A tracked load carrier has a geared motor at the tail of each track frame. This part holds the motor to the frame.

Datum: sprocket axis; x forward, z up, y from the track's middle toward the body.

- Motor flange: face at y = 85, spigot 180 mm across and 20 long, eight M12 threads on 212 mm, one of them on the x axis. The motor, 172 mm across, lies behind the spigot and withdraws away from the body.
- Frame side plate: its body-side face is at y = 85, its rear edge at x = 187.
- Two welded ribs run along this part's body side at z = -2 and -72, from x = 132 to a box at x = 252.
- A foam ring, 250 mm outside and 232 inside, seals against the body side, round the axis.
- The belt runs round at a radius of 163 mm.
- Load: 39 kN forward at y = 0; drive torque 2,500 Nm.
- The two tracks are mirror images. 240 a year, in mud.

The motor hangs beside the frame, so the belt's pull bends whatever joins them. I use one flat 25 mm plate of S355, laser cut and welded to the side plate, with the spigot hole bored.

At the side plate's edge it is about 153 mm high. Without help from the ribs, 39 kN x 97.5 mm / (153 x 25² / 6) gives 239 MPa, plus 10 from direct load. The drive torque, and the pull's line 30 mm above the middle of that height, bend the plate in its own plane: (2,500 + 39 x 30) Nm / (25 x 153² / 6) adds 38. That makes 287 MPa, and S355 of this thickness yields at 345. A 20 mm plate would reach about 420 MPa and yield.

The head is a 125 mm radius round the axis, which backs the whole foam ring and leaves 12 mm of steel outside the screw holes. From there it tapers to x = 234 and laps the side plate by 47 mm, enough for welds on both edges.

The 180 mm bore locates the spigot and lets the motor through. The plate is flat and its holes go straight through, so one shape serves both tracks. The outline's edges are therefore broken on both faces.

CAD program (OpenSCAD, mm):

```openscad
/* Drive plate. It serves both track frames, so either face may look outward.
Drawn with the sprocket axis at x = -722, z = 365, and the middle of its thickness at y = 0. */

$fn = 360;

CLEAR_12 = 13.5;  // ISO 273, medium
EDGE_BREAK = 0.25;  // on cut edges that a hand meets
SPROCKET = [-722, 365];
SPIGOT_D = 180;
SPIGOT_PCD = 212;
SPIGOT_SCREWS = 8;
DRIVE_PLATE_T = 25;
SLEEVE_SEAL = [250, 232, 6];  // the foam ring: outside and inside diameter, thickness
eps = 0.01;

module ring(pcd, count, first = 0) {
    for (k = [0 : count - 1])
        rotate(first + 360 * k / count)
            translate([pcd / 2, 0])
                children();
}

// A taut band around the wheels (u, v, radius), with the edges of both faces broken.
module plate(wheels, t) {
    hull()
        for (w = wheels)
            translate([w[0], w[1], 0]) {
                cylinder(h = t - 2 * EDGE_BREAK, r = w[2], center = true);
                cylinder(h = t, r = w[2] - EDGE_BREAK, center = true);
            }
}

module drive_plate() {
    rotate([90, 0, 0])
        difference() {
            plate([
                [SPROCKET[0], SPROCKET[1], SLEEVE_SEAL[0] / 2],
                [-500, 274, 12],
                [-500, 380, 12]
            ], DRIVE_PLATE_T);

            // holes are drawn square
            translate([SPROCKET[0], SPROCKET[1], 0])
                linear_extrude(height = DRIVE_PLATE_T + 2 * eps, center = true) {
                    circle(d = SPIGOT_D);
                    ring(SPIGOT_PCD, SPIGOT_SCREWS)
                        circle(d = CLEAR_12);
                }
        }
}

drive_plate();
```
